- Seals the joint between a robot vacuum's lift-out dust bin and the fixed duct to its fan.
- Both faces have an opening 58 × 11 mm with 2 mm corner radii, and the openings line up when the bin is seated.
- The faces are parallel, 2.25 mm apart, and lean 2° from upright, so that the gap opens as the bin goes up.
- The duct's face offers 3.9 mm of land below the opening, 4 mm above it and over 5 mm at each end. The gasket stays on the duct.
- Suction: up to 1.8 kPa.
- It may push on the bin with 3 N at most, as the bin is held down only by its weight and the lid.
- Fine dust; the bin is taken out after most runs.
- 100,000 a year.

The seal must press harder than the air pulls, yet hardly hold the bin. A soft, skinned polyurethane foam presses with about 4 kPa at a quarter's squeeze, twice the 1.8 kPa of suction. Its skin lets the bin slide and keeps dust out of the cells on the face that rubs; the cut edges have no skin, so fine dust can settle there.

A quarter's squeeze down to 2.25 mm means 3 mm of free thickness. The ring is 3 mm wide, 64 × 17 mm outside, so it fits the land on the duct. Its area is about 430 mm², and 430 × 0.004 = 1.7 N, under the 3 N allowed.

Because the faces lean by 2°, the foam is free again once the bin has risen by 0.75 / tan 2° ≈ 21 mm, so it rubs only over the last part of the way in. It is cut from sheet with a steel-rule die and glued to the duct.

CAD program (FreeCAD, mm):

```python
"""Outlet gasket, lying flat: x runs along the opening, y up the duct's face from floor level, z through the foam."""

import FreeCAD as App
import Part
from FreeCAD import Vector

OUTLET = (51.5, 62.5, 29)  # from, to, half width
GASKET = 3
GASKET_WIDE = 3


def port(size, by=0):
    x, y0, y1 = size[2] + by, size[0] - by, size[1] + by
    block = Part.makeBox(2 * x, y1 - y0, GASKET, Vector(-x, y0, 0))
    upright = [e for e in block.Edges if e.BoundBox.ZLength > GASKET / 2]
    return block.makeFillet(2 + by, upright)


size = OUTLET

result = port(size, GASKET_WIDE).cut(port(size))
Part.show(result)
```
